- Keeps fragments out of a vacuum pump's inlet while letting gas through.
- Datum: the pump's sealing face, which the instrument covers; nothing may stand above it.
- Port: 63 × 99 mm, corner radius 8 mm, straight walls 4 mm deep.
- At that depth a ledge 2 mm wide runs round a 59 × 95 mm opening.
- The user pulls the screen out for washing and pushes it back. The port has no threads or grooves for it.
- Load: its own weight and what falls on it. About 1e-4 mbar, up to 80 °C.
- 600 a year.

With only plain walls to hold it, the screen grips by its own spring. It is 0.3 mm stainless 304 sheet, laser-cut and folded, which washes clean and needs no coating in vacuum.

Four edges are folded up 3.5 mm, so they end 0.5 mm below the sealing face. Each is set 0.04 mm beyond its wall and is bent to stand slightly open before fitting. The folds stop 18 mm short of the port's corners, so no corner has to be drawn.

The holes are hexagons 4 mm across flats with 0.4 mm webs. The 309 cells open 309 × 13.9 = 4,280 mm², about three quarters of the opening inside the ledge. Plain borders keep the holes out of the bends.

The part in CadQuery (millimetres):

```python
"""Middle screen. Its underside, z = 0, lies on the port's ledge; z points out of the port, and the sealing face is at z = 4."""

from math import sqrt
import cadquery as cq


class Port:
    def __init__(self, length, width, r):
        self.length, self.width, self.r = length, width, r


MIDDLE_PORT = Port(63, 99, 8)
SCREEN_LEDGE = 2
CELL, CELL_WEB, SCREEN_T, SCREEN_BEND, SCREEN_RIM, SCREEN_CORNER, SCREEN_GRIP = 4.4, 0.4, 0.3, 0.4, 3.5, 18, 0.04


def around(port, offset):
    """Length, width and corner radius of the outline that runs round a port's mouth."""
    return port.length + 2 * offset, port.width + 2 * offset, port.r + offset


SCREEN_INSET = SCREEN_BEND + SCREEN_T - SCREEN_GRIP  # from the port's wall to the start of the folds


def cell_rows(port):
    """Each row of the honeycomb as (x of its first cell, y, number of cells)."""
    step, most = CELL * sqrt(3) / 2, int((port.length - 2 * SCREEN_LEDGE) / CELL)
    last = int((port.width / 2 - SCREEN_LEDGE) / step)
    counts = {k: most - (2 if abs(k) == last else k % 2) for k in range(-last, last + 1)}
    return [(-(count - 1) * CELL / 2, k * step, count) for k, count in counts.items()]


def screen_edges(port):
    """Each folded edge as (direction, distance of its fold from the middle, length)."""
    sides = zip((0, 90, 180, 270), (port.length, port.width) * 2, (port.width, port.length) * 2)
    return [(turn, across / 2 - SCREEN_INSET, along - 2 * SCREEN_CORNER) for turn, across, along in sides]


port = MIDDLE_PORT

length, width, r = around(port, -SCREEN_INSET)
# the cells have corners on +-y, so they are drawn on a plane turned by 90 degrees
cells = [(y, -(x + k * CELL)) for x, y, count in cell_rows(port) for k in range(count)]
mesh = (
    cq.Workplane("XY")
    .rect(length - 2 * r, width - 2 * r)
    .offset2D(r)
    .transformed(rotate=(0, 0, 90))
    .pushPoints(cells)
    .polygon(6, (CELL - CELL_WEB) * 2 / sqrt(3))
    .extrude(SCREEN_T)
)

outer = SCREEN_BEND + SCREEN_T
diagonal = sqrt(0.5)
for turn, distance, length in screen_edges(port):
    fold = (
        cq.Workplane("XZ", origin=(distance, 0, 0))
        .moveTo(0, 0)
        .threePointArc((outer * diagonal, outer * (1 - diagonal)), (outer, outer))
        .lineTo(outer, SCREEN_RIM)
        .lineTo(SCREEN_BEND, SCREEN_RIM)
        .lineTo(SCREEN_BEND, outer)
        .threePointArc((SCREEN_BEND * diagonal, outer - SCREEN_BEND * diagonal), (0, SCREEN_T))
        .close()
        .extrude(length / 2, both=True)
    )
    mesh = mesh.union(fold.rotate((0, 0, 0), (0, 0, 1), turn))

result = mesh
```
